Two of these drums show the tens and the hundreds in a pipette's volume counter. One design must serve in both places.

- Datum: the counter's axis and the drum's lower end.
- Drums stack every 6.2 mm on a fixed 10.5 mm journal, and each must turn on its own.
- Ten digit places, seen from the side.
- Driven by a pinion 9.8 mm from the axis: eight teeth, module 0.7, pressure angle 20°, from 4.85 to 6.85 mm up. A quarter turn of it must move the drum by one digit.
- Once a turn the drum moves a second, equal pinion on the same axle by a quarter turn, and locks it otherwise. All its teeth reach 0.65 mm up, every other one 1.85 mm. Its 3.4 mm hub continues up beside the drum.
- Dialling is by hand, with light loads and no oil.
- 40,000 a year.

The teeth are small and the drum turns dry on a fixed tube, so it is moulded in acetal, which slides well and fills fine teeth.

A quarter turn of the pinion is two teeth and has to give a tenth of a turn, so the drum has 20 teeth. With module 0.7 that also fits the spacing: 0.7 × (20 + 8) / 2 = 9.8 mm. The teeth lie from 4.6 to 6.0 mm up and overlap the pinion by 1.15 mm.

The digit rim is 15 mm across and 3.6 mm high, 0.6 mm clear of the pinion's hub. Below it two teeth, 18° apart, drive the next pinion, and a notch in the rim lets the long tooth through. Between carries two long teeth ride on the rim, which locks the pinion.

The bore is 10.62 mm, for 0.12 mm of play. The drum is 6.16 mm high, 0.04 mm under the spacing, so neighbours aren't clamped together and rub only under their own weight. In the hundreds place the carry teeth idle, which saves a second mould.

The part in build123d (millimetres):

```python
"""Drum. From below: two carry teeth, the digit face with its notch, and the teeth by which it is driven."""

from math import acos, cos, pi, radians, sin, tan
from build123d import *

drum_pitch = 6.2
drum_d = 15
drum_face = 3.6
drum_bore = 10.62
module = 0.7
drum_teeth = 20
backlash = 0.08
digits = 10
drum_root, sector_h, notch_h, gear_h = 6.2, 1, 1.2, 1.4


def at_height(z):
    return Plane.XY.offset(z)


def tooth(count, root, tip):
    """An involute tooth along X, radial under its base circle."""
    pitch_r = module * count / 2
    base = pitch_r * cos(radians(20))

    def involute(r):
        angle = acos(min(1, base / r))
        return tan(angle) - angle

    def flank(r, side):
        angle = (pi * module / 2 - backlash) / (2 * pitch_r) + involute(pitch_r) - involute(r)
        return r * cos(angle), side * r * sin(angle)

    with BuildSketch() as face:
        with BuildLine():
            for side in (1, -1):
                Line(flank(root - 0.2, side), flank(base, side))
                ThreePointArc(*[flank(r, side) for r in (base, (base + tip) / 2, tip)])
            for r in (root - 0.2, tip):
                Line(flank(r, 1), flank(r, -1))
        make_face()
    return face.sketch


r, step, face_top = drum_d / 2, 360 / drum_teeth, sector_h + drum_face
one = tooth(drum_teeth, drum_root, r - 0.02)
with BuildPart() as drum:
    with BuildSketch() as sector:
        Circle(drum_root)
        with PolarLocations(0, 2, step / 2, 2 * step):
            add(one)
    extrude(amount=sector_h)
    with BuildSketch(at_height(sector_h)):
        Circle(r)
        Polygon((0, 0), *[(drum_d * cos(radians(a)), drum_d * sin(radians(a))) for a in (step / 2, 1.5 * step)], align=None, mode=Mode.SUBTRACT)
        add(sector.sketch_local)
    extrude(amount=notch_h)
    with BuildSketch(at_height(sector_h + notch_h)):
        Circle(r)
        with PolarLocations(r, digits, -90):  # a tick for each digit
            Circle(0.25, mode=Mode.SUBTRACT)
    extrude(amount=drum_face - notch_h)
    with BuildSketch(at_height(face_top)):
        Circle(drum_root)
        with PolarLocations(0, drum_teeth, step / 2):
            add(one)
    extrude(amount=gear_h)
    with BuildSketch(at_height(face_top + gear_h)):
        Circle(drum_root)
    extrude(amount=drum_pitch - face_top - gear_h - 0.04)
    Hole(drum_bore / 2)

result = drum.part
```
